Between the motor housing and the electronics housing of an underwater thruster there's a partition to design. Both housings are tubes, 70 outside and 50.05 inside, with lead-ins for O-rings. The motor housing's last 41 are turned down to 68 for a clamp band, which the partition's rim must keep from sliding off. The datum is the motor housing's end face and the shaft's axis.

The shaft's end bearing, 10 × 26 × 8, has its far side 3 inside the motor housing, flush with the shaft's end. It pushes towards the partition with up to 91 N. Four M4 screws clamp the stack at radius 30, at 50, 130, 225 and 315 degrees. The motor's plug, 12 × 5.5 and 9 high, must pass through at 90 degrees, 17.5 off the axis. On the electronics side sits a motor driver, 44 across, with M3 holes 16 either side of the axis at 0 and 180 degrees. It needs cooling.

Sea water at 0.3 MPa surrounds it all. A zinc anode on the electronics housing's lid protects the stack, through bare metal where its parts meet. Twenty a year.

It must seal two tubes, hold a bearing true and carry heat away, so it is one piece of 6061-T6, turned and anodised. The two faces that meet the tubes stay bare, so that the anode protects the plate and the motor housing too. A 70 mm disc, 12 thick, stands between the tubes with its rim in the water. The driver bolts flat on the spigot above it, so its heat has a short solid path out.

Each side has a spigot 49.95 across and 12 long, with a groove turned to 46. A 2.5 cord in the 2.03 mm gap is squeezed by 19 %.

The bearing's seat is 26.03 wide, which leaves room for bonding. It is turned in the same chucking as the lower spigot, so the shaft runs true to the motor. A 22 mm relief, 2 deep, keeps the inner ring and shaft end from rubbing. The plug goes end first, where it is 9 × 5.5, through a round-ended slot of 14 × 7, which leaves 1 mm to the bearing's seat. The uneven screw angles let the plate go on one way only.

The part in build123d (millimetres):

```python
"""Bearing plate."""

import math
from build123d import *

UP = (Align.CENTER, Align.CENTER, Align.MIN)
SIDES = (1, -1)  # either side of the axis
CLEAR = {3: 3.4, 4: 4.5, 5: 5.5, 6: 6.6, 8: 9}  # clearance holes, ISO 273
PITCH = {3: 0.5, 4: 0.7, 5: 0.8, 6: 1, 8: 1.25, 12: 1.5, 16: 1.5}  # thread pitches; M12 and M16 are fine threads
POINT = 0.3  # height of a drill's point over its diameter
EDGE = 0.5  # edge break and lead-in
CAN_D = 70
MOTOR_CAN_L = 88
PLATE_T = 12
SPIGOT_D = 49.95
SPIGOT_L = 12
GROOVE_D = 46
GROOVE_W = 3.3
GROOVE_AT = 4.5
SCREW_R = 30
SCREW_SPOTS, NOSE_SPOTS, STACK_SPOTS = [[(SCREW_R * math.cos(math.radians(a)), SCREW_R * math.sin(math.radians(a))) for a in angles] for angles in (
    range(45, 360, 90), range(0, 360, 90), (50, 130, 225, 315))]  # only the last list is used here: the four screws through the stack, whose uneven pitch lets the plate go on one way only
BEARING_D = 26
BEARING_W = 8
RELIEF_D = 22
RELIEF_L = 2
BEARING_SEAT_D = BEARING_D + 0.03  # the bearing is bonded in and takes the thrust
HIGH_BEARING_Z = 77
LEAD_SLOT = (14, 7)
LEAD_SLOT_R = 17.5
DRIVER_SCREW_X = 16
DRIVER_TAP = 8
DRIVER_DRILL = 10


def tapped_hole(d, thread, drill):
    """What tap and drill take out below z = 0."""
    core = (d - PITCH[d]) / 2
    with BuildPart() as hole:
        with BuildSketch(Plane.XZ):
            Polygon((0, 0), (0, -drill - 2 * core * POINT), (core, -drill), (core, -thread), (d / 2, -thread), (d / 2, 0), align=None)
        revolve(axis=Axis.Z)
    return hole.part


def spigot_outline(z, way):
    """Radius and height round a sealing spigot, from its root at z to its end."""
    r, g = SPIGOT_D / 2, GROOVE_D / 2
    return [(a, z + way * b) for a, b in [(r, 0), (r, GROOVE_AT), (g, GROOVE_AT), (g, GROOVE_AT + GROOVE_W), (r, GROOVE_AT + GROOVE_W), (r, SPIGOT_L - EDGE), (r - EDGE, SPIGOT_L)]]


def circles(part, radius, z):
    return [e for e in part.edges().filter_by(GeomType.CIRCLE) if abs(e.radius - radius) < 0.01 and abs(e.arc_center.Z - z) < 0.01]


PLATE_SEAT = HIGH_BEARING_Z + BEARING_W - MOTOR_CAN_L

hole = tapped_hole(3, DRIVER_TAP, DRIVER_DRILL)
with BuildPart() as plate:
    with BuildSketch(Plane.XZ):
        Polygon((0, -SPIGOT_L), *spigot_outline(0, -1)[::-1], (CAN_D / 2, 0), (CAN_D / 2, PLATE_T), *spigot_outline(PLATE_T, 1), (0, PLATE_T + SPIGOT_L), align=None)
    revolve(axis=Axis.Z)
    with Locations((0, 0, -SPIGOT_L)):
        Cylinder(BEARING_SEAT_D / 2, SPIGOT_L + PLATE_SEAT, align=UP, mode=Mode.SUBTRACT)
        Cylinder(RELIEF_D / 2, SPIGOT_L + PLATE_SEAT + RELIEF_L, align=UP, mode=Mode.SUBTRACT)
    chamfer(circles(plate.part, BEARING_SEAT_D / 2, -SPIGOT_L), EDGE)
    with Locations(*STACK_SPOTS):
        Hole(CLEAR[4] / 2)
    with BuildSketch():
        with Locations((0, LEAD_SLOT_R)):
            SlotOverall(*LEAD_SLOT)
    extrude(amount=PLATE_T + SPIGOT_L, both=True, mode=Mode.SUBTRACT)
    with Locations(*[(s * DRIVER_SCREW_X, 0, PLATE_T + SPIGOT_L) for s in SIDES]):
        add(hole, mode=Mode.SUBTRACT)

result = plate.part
```
